Work stands on this part under a press's 19 mm square ram, which pushes down with up to 4.9 kN, and pins of 10 to 25 mm diameter must pass down through it while the work is held up close around them. It rests on a flat iron seat and turns by hand on a 6 × 16 mm spring pin, 30 mm behind the ram's axis, which drops loosely into a 7 mm hole that runs from 2 to 11 mm below the seat; a 30 mm wide slot in the seat runs from a round end centred on the ram's axis to the front. Behind the pivot, the column's fillet begins at 52 mm, and the yearly need is 5,000 for oily workshops.

Several pin sizes on one pivot suggest a disc with a slot for each range. Four slots, 12, 17, 24 and 32 mm wide, lie 90° apart and all reach under the ram, 30 mm from the centre.

A diameter of 94 mm carries the disc 17 mm past the ram's axis and leaves 5 mm to the column's fillet.

Of the four slots, the narrowest is the hardest case, because its lips overhang the seat's slot by 9 mm a side. Counting only the ram's 19 mm width, a 14 mm thickness gives 2,450 × 9 / (19 × 14² / 6) = 36 MPa, which grey iron carries.

The disc is sand cast with its slots, drafted by 1°, then turned on both faces and the rim and oiled. The pin is tight in a blind hole 7 mm deep, so the top stays whole and the disc lifts off with its pin.

The part in CadQuery (millimetres):

```python
"""Anvil."""

from math import radians, tan
import cadquery as cq

CHAMFER = 1
DRAFT = 1
ANVIL_D = 94
ANVIL_T = 14
ANVIL_STOCK = 2
ANVIL_SLOTS = [(17, 16), (12, 16), (32, 15), (24, 15)]
PIN_D = 6
PIN_DEPTH = 7


def drilled(d, depth, point=140):
    """A blind hole with the drill's point, up from z = 0."""
    return (
        cq.Workplane("XZ")
        .polyline([(0, 0), (d / 2, 0), (d / 2, depth), (0, depth + d / 2 / tan(radians(point / 2)))])
        .close()
        .revolve(360, (0, 0), (0, 1))
    )


anvil = (
    cq.Workplane("XY")
    .circle(ANVIL_D / 2)
    .extrude(ANVIL_T)
    .faces("|Z")
    .edges()
    .chamfer(CHAMFER / 2)
)

for k, (width, end) in enumerate(ANVIL_SLOTS):
    slot = (
        cq.Workplane("XY", origin=(0, 0, -ANVIL_STOCK))
        .center(ANVIL_D / 2, 0)
        .slot2D(ANVIL_D - 2 * end, width)
        .extrude(ANVIL_T + 2 * ANVIL_STOCK, taper=-DRAFT)
        .rotate((0, 0, 0), (0, 0, 1), 90 * k)
    )
    anvil = anvil.cut(slot)

result = anvil.cut(drilled(PIN_D, PIN_DEPTH))
```
